Design the rear cover of a 40 mm servo motor. It keeps dust off an angle sensor and lets the signal cable out. The face that it sits on is the datum.
- A round rim, 35.8 mm across, stands 2.3 mm out of the datum face and can centre the part. A 35.5 × 1 O-ring goes round it.
- Four 1.6 mm screws enter the face at 12.1 mm to either side and 17.8 mm above and below the axis.
- Inside, clamps and their screws reach a radius of 17.6 mm, up to 5.8 mm behind the datum. The sensor is 26.5 mm across, to 16.3 mm. The turning shaft ends at 19.8 mm.
- A 6.3 mm cable leaves forward on one side, 25 mm from the axis. Its exit starts 2.5 mm behind the datum and gets a separate lid, 19 × 12.6 mm, with two 2.2 mm thread-forming screws: one 13.5 mm behind the exit's front end and 8.6 mm above the cable's middle, the other 4 mm behind and 8.6 mm below. A rubber grommet grips the cable: its sleeve, 8.4 mm across, is squeezed between part and lid over the exit's first 4 mm, and its flat rim seals the lid.
- Room behind the datum: 36 mm. 4,000 a year.

The cover carries no load but has an awkward cable exit, so I mould it in flame-retardant PBT with 30 % glass, with one slide for the outlet.

Its shape follows the sensor: a round cup with a 1.8 mm wall and a 36 mm bore, which clears the clamps by 0.4 mm. It is 22.5 mm long, and the end wall stays 0.9 mm off the shaft. Walls lean by 0.6° to release.

At the mouth the bore widens to 37.4 mm for 1.3 mm. Round the 35.8 mm rim that leaves 0.8 mm for the O-ring, a squeeze of a fifth.

The screws lie outside the round cup, so flat pads, 28 mm wide and 4.5 mm thick, stand out above and below. On the cable's side a solid pad reaches to 25 mm and is hollowed for the wires. Blends of 7 mm radius lead it into the cup.

The model, in build123d:

```python
"""Cap. The datum face is z = 0; z runs back along the motor's axis and y points up.

The stations that end in _X count from the motor's mounting face instead; the datum face is CAP_X, 108.5 behind it.
"""

import math
from build123d import *

FRAME_L, RING_L, HOUSING_L, NECK_L, BASE_T, CAP_L = 44.5, 11, 40.5, 8, 4.5, 22.5
RING_X = FRAME_L
HOUSING_X = RING_X + RING_L
NECK_X = HOUSING_X + HOUSING_L
BASE_X = NECK_X + NECK_L
CAP_X = BASE_X + BASE_T
DRAFT = 0.6
CORNER_R = 1.5
SEAL_SEAT_D = 37.4
SEAL_SEAT_L = 1.3
BASE_SQUARE = 40
BASE_TOP = 14
CAP_D, CAP_BORE, CAP_WALL, CAP_EDGE, CAP_BLEND = 39.6, 36, 1.8, 1, 7
CAP_PAD_T, CAP_SCREW_AT = 4.5, (12.1, 17.8)
OUTLET_Y = 25
SIGNAL_OUTLET_X = 111
OUTLET_L = 19
OUTLET_W = 12.6
OUTLET_R = 4
OUTLET_WALL = 1.6
EAR_D = 6
EARS = ((13.5, 8.6), (4, -8.6))
SADDLE_D, SADDLE_L, OUTLET_DEPTH = 8, 4, 3.5
POCKET_SPAN = (SADDLE_L, OUTLET_L - OUTLET_WALL)
CAP_OUTLET = (SIGNAL_OUTLET_X - CAP_X, POCKET_SPAN, 10)
UP = (Align.CENTER, Align.CENTER, Align.MIN)
DOWN = (Align.CENTER, Align.CENTER, Align.MAX)
OUTWARD = (Align.MIN, Align.CENTER)


def lean(length):
    """What the draft takes off one side over this length."""
    return length * math.tan(math.radians(DRAFT))


def half_section(points):
    """The section of a round piece, from (radius, z) points."""
    with BuildSketch(Plane.XZ) as section:
        Polygon(*points, align=None)
    return section.sketch


def outlet_outline(ears):
    """The outline that a cable outlet's pad and lid share; x runs back from the cable's end."""
    with BuildSketch() as outline:
        Rectangle(OUTLET_L, OUTLET_W, align=OUTWARD)
        fillet(outline.vertices().group_by(Axis.X)[-1], OUTLET_R)
        for along, across in ears:
            with Locations((along, across / 2)):
                SlotCenterToCenter(abs(across), EAR_D, rotation=90)
    return outline.sketch


def outlet_pocket(span=POCKET_SPAN):
    """The room for the wires behind the grommet."""
    length = span[1] - span[0]
    with BuildSketch() as pocket:
        with Locations((span[0], 0)):
            Rectangle(length, OUTLET_W - 2 * OUTLET_WALL, align=OUTWARD)
        fillet(pocket.vertices().group_by(Axis.X)[-1], min(OUTLET_R - OUTLET_WALL, length / 4))
    return pocket.sketch


def outlet_plane(z):
    """The face of an outlet's pad, on the piece's -x side, with the cable's end at z."""
    return Plane((-OUTLET_Y, 0, z), x_dir=(0, 0, 1), z_dir=(-1, 0, 0))


def outlet_pad(z, depth):
    """An outlet's pad, solid, from its face down into the piece."""
    with BuildPart() as pad:
        extrude(outlet_outline(EARS), amount=-depth)
        draft([f for f in pad.faces() if abs(f.normal_at().Z) < 0.01 and f.center().X > 0.01], Plane.XY, DRAFT)
    return outlet_plane(z) * pad.part


def outlet_hollow(z, window, depth):
    """An outlet's saddle, wire pocket, window and two screw pilots."""
    with BuildPart() as hollow:
        extrude(outlet_pocket(), amount=-OUTLET_DEPTH, taper=DRAFT)
        extrude(outlet_pocket(window), amount=-depth, taper=DRAFT)
        with Locations(Pos(SADDLE_L / 2, 0, 0) * Rot(0, 90, 0)):
            Cylinder(SADDLE_D / 2, SADDLE_L + 2)
        with Locations(*EARS):
            Cylinder(0.9, 5, align=DOWN)  # pilots for 2.2 thread-forming screws
    return outlet_plane(z) * hollow.part


CAP_ROOM = [
    (SEAL_SEAT_D / 2 + 0.15, 0), (SEAL_SEAT_D / 2, 0.3), (SEAL_SEAT_D / 2, SEAL_SEAT_L), (CAP_BORE / 2, SEAL_SEAT_L),
    (CAP_BORE / 2 - lean(CAP_L - CAP_WALL), CAP_L - CAP_WALL - 0.8), (CAP_BORE / 2 - lean(CAP_L - CAP_WALL) - 0.8, CAP_L - CAP_WALL)]

with BuildPart() as cap:
    Cone(CAP_D / 2, CAP_D / 2 - lean(CAP_L), CAP_L, align=UP)
    fillet(cap.edges().group_by(Axis.Z)[-1], CAP_EDGE)
    with BuildSketch():  # the flat screw pads above and below
        RectangleRounded(2 * BASE_TOP, BASE_SQUARE, CORNER_R)
    extrude(amount=CAP_PAD_T, taper=DRAFT)
    add(outlet_pad(CAP_OUTLET[0], CAP_OUTLET[2]))
    with BuildSketch(Plane.XY.offset(CAP_OUTLET[0])) as shoulders:  # the blends from the pad's sides into the cap
        Circle(CAP_D / 2 - lean(CAP_L))
        Rectangle(OUTLET_Y - 1, OUTLET_W, align=(Align.MAX, Align.CENTER))
        fillet(shoulders.vertices().group_by(Axis.X)[1], CAP_BLEND)
    extrude(amount=OUTLET_L - OUTLET_R)
    revolve(half_section([(0, 0), *CAP_ROOM, (0, CAP_L - CAP_WALL)]), Axis.Z, mode=Mode.SUBTRACT)
    add(outlet_hollow(*CAP_OUTLET), mode=Mode.SUBTRACT)
    with GridLocations(2 * CAP_SCREW_AT[0], 2 * CAP_SCREW_AT[1], 2, 2):
        Cone(0.95, 0.95 + lean(CAP_PAD_T), CAP_PAD_T, align=UP, mode=Mode.SUBTRACT)

result = cap.part
```
